- Holds two halves of a plastic clamp shut round a rubber sleeve at a robot's tool. One sits on each side.
- Goes on and comes off by hand, without tools.
- Datum: the clamp's split plane and its middle axis. Each half has a lip, 22 mm long, that reaches out to 25 mm and stands 4.2 mm from the split plane.
- The lips' outer edges are rounded to 1.6 mm. Their backs slope 8° toward the split plane as they run inward. They end at the clamp's round body, 19.5 mm in radius, which leaves 4 mm of each back free.
- The squeezed rubber pushes the halves apart all the time.
- Must not rattle loose as the arm moves. Splashes, coolant.
- 8,000 a year.

The rubber already pushes outward, so the latch only has to hook behind both lips and stay taut. A C-shaped spring does that in one piece.

I cut it from 301 spring strip, 0.4 mm thick, and bend it on a slide former. The strip is springy as bought, needs no hardening and does not rust. At 8,000 a year that is cheaper to start than a stamping tool.

Two of its bends follow the lips' 1.6 mm edges. A plain leg of 3 mm then runs down one 8° back and a leg of 2 mm with a tab down the other. Their ends sit 0.4 and 0.3 mm deeper than the crests, and the rubber's push cannot slide them off. The free latch is 0.2 mm narrower than the two lips together, so it grips without rattling.

To close it, the plain leg is hooked on and a thumb presses the other over the round edge. A width of 20 mm stays within the lip at both ends.

With two plain legs it does not come off by hand: both lie flat on the backs, and a finger finds nothing by which to lift a tip the 0.4 mm over its lip. So one leg has a tab: 2 mm of straight leg, a bend of 1 mm inside radius, then 8 mm rising from the split plane and leaning 45° outward over the lip. The bend clears the clamp's round body by 0.7 mm; after 3 mm of leg it would run 0.3 mm into it. The lean makes room for a fingertip 12 mm thick between body and tab, and pushing the tab outward lifts the leg over its lip.

The part in build123d (millimetres):

```python
"""Spring latch. A spring strip, hooked on one lip and pressed over the other's round edge by a thumb; the sleeve's squeezed neck keeps it taut. A finger lifts it off by its tab."""

from math import cos, radians, sin
from build123d import *

CATCH, CATCH_ROUND, CATCH_SLOPE = (22, 25, 4.2), 1.6, 8  # a lip's length, reach and height; its edge; its undercut
LATCH_W, LATCH_T, LATCH_LEG = 20, 0.4, 3
LATCH_PRESS = 0.1  # each lip spreads the latch by this much
TAB_LEG, TAB_BEND, TAB, TAB_LEAN = 2, 1, 8, 45  # the leg before the tab, the bend's inside radius, the tab's length and its lean outward


def polar(r, angle):
    return r * cos(radians(angle)), r * sin(radians(angle))


def catch_outline(grow, leg, lower=0):
    """From the split plane round a lip's edge and down its undercut, `grow` outside it."""
    centre, r = Vector(CATCH[1] - CATCH_ROUND, CATCH[2] - CATCH_ROUND - lower), CATCH_ROUND + grow
    side, edge, crest = (centre + Vector(polar(r, angle)) for angle in (0, 45, 90 + CATCH_SLOPE))
    return Vector(side.X, 0), side, edge, crest, crest - Vector(polar(leg, CATCH_SLOPE))


def tab_outline(root, r):
    """From the end of the tab's leg round a bend of radius r and up to the tab's tip."""
    centre = root + Vector(polar(r, 90 + CATCH_SLOPE))
    middle, end = (centre + Vector(polar(r, angle)) for angle in (225 + (CATCH_SLOPE - TAB_LEAN) / 2, 180 - TAB_LEAN))
    return root, middle, end, end + Vector(polar(TAB, 90 - TAB_LEAN))


# Each outline has its inner face first, then its outer; the plain leg lies under the split plane
plain = [[Vector(p.X, -p.Y) for p in catch_outline(grow, LATCH_LEG, LATCH_PRESS)] for grow in (0, LATCH_T)]
tabbed = [catch_outline(grow, TAB_LEG, LATCH_PRESS) for grow in (0, LATCH_T)]
tab = [tab_outline(tabbed[0][-1], TAB_BEND + LATCH_T), tab_outline(tabbed[1][-1], TAB_BEND)]
with BuildPart() as latch:
    with BuildSketch(Plane.YZ):
        with BuildLine():
            for start, side, edge, crest, tip in (*plain, *tabbed):
                Line(start, side)
                ThreePointArc(side, edge, crest)
                Line(crest, tip)
            for root, middle, end, tip in tab:
                ThreePointArc(root, middle, end)
                Line(end, tip)
            for inner, outer in (plain, tab):
                Line(inner[-1], outer[-1])
        make_face()
    extrude(amount=LATCH_W / 2, both=True)

result = latch.part
```
